Mud packs between a track's support bar and the idler disc that turns beside it. This part strips it off the disc's inner face, and also closes a window in the bar.

Datum: the drive wheel's axis, x along the bar, y up.
- The bar's face is flat, with M4 threads at (122, -24) and (228, -46).
- The disc turns about (152, -96), radius 66 mm. Its face is 3.65 mm from the bar's.
- A 28 mm bearing stands proud of the bar on the same axis.
- The window spans x 135 to 200 and y -68 to -28.
- Keep clear of the drive wheel (radius 104 mm), a bolt head of 13 mm at (150, 2) and a knob of 28 mm at (250, -10).

Tracks come left- and right-handed, two of each per robot. That makes 240 parts a year, in mud and stones.

With 3.65 mm between bar and disc, a flat sheet is enough. At 2.28 mm it leaves 1.37 mm to the disc, so thicker mud is sheared off while the disc runs free. I use 5052, laser-cut and painted. Since it has no bends or countersinks, the same plate turned over fits the other hand.

The lower edge at y = -72 crosses the disc 24 mm from its axis, 10 mm clear of the bearing. The left edge at x = 114 stays 10 mm off the drive wheel.

The plate overlaps the window all round. Its top edge steps down to the right of the bolt head, and the slanted right-hand end passes the knob with more than 6 mm to spare.

Both screws lie outside the disc's 66 mm radius. Their heads can therefore stand higher than the gap without touching it.

The model, in CadQuery:

```python
"""Scraper plate."""

import cadquery as cq

CLEARANCE = {2: 2.4, 3: 3.4, 4: 4.5, 5: 5.5, 6: 6.6, 8: 9}  # ISO 273, medium
SCRAPER_T = 2.28
SCRAPER_SCREWS = [(122, -24), (228, -46)]

# x, y and radius of each corner
CORNERS = [
    (114, -14, 4),
    (114, -72, 6),
    (205, -72, 10),
    (222, -58, 6),
    (256, -66, 1.5),
    (232, -20, 3),
    (215, -28, 6),
    (178, -26, 10),
    (168, -14, 4),
]


def make_scraper_plate():
    plate = (
        cq.Workplane("XY")
        .polyline([(x, y) for x, y, _ in CORNERS])
        .close()
        .extrude(SCRAPER_T / 2, both=True)
    )
    for x, y, radius in CORNERS:
        plate = plate.edges(cq.selectors.NearestToPointSelector((x, y, 0))).fillet(radius)
    return (
        plate.faces(">Z")
        .workplane(origin=(0, 0, 0))
        .pushPoints(SCRAPER_SCREWS)
        .hole(CLEARANCE[4])
    )


result = make_scraper_plate()
```
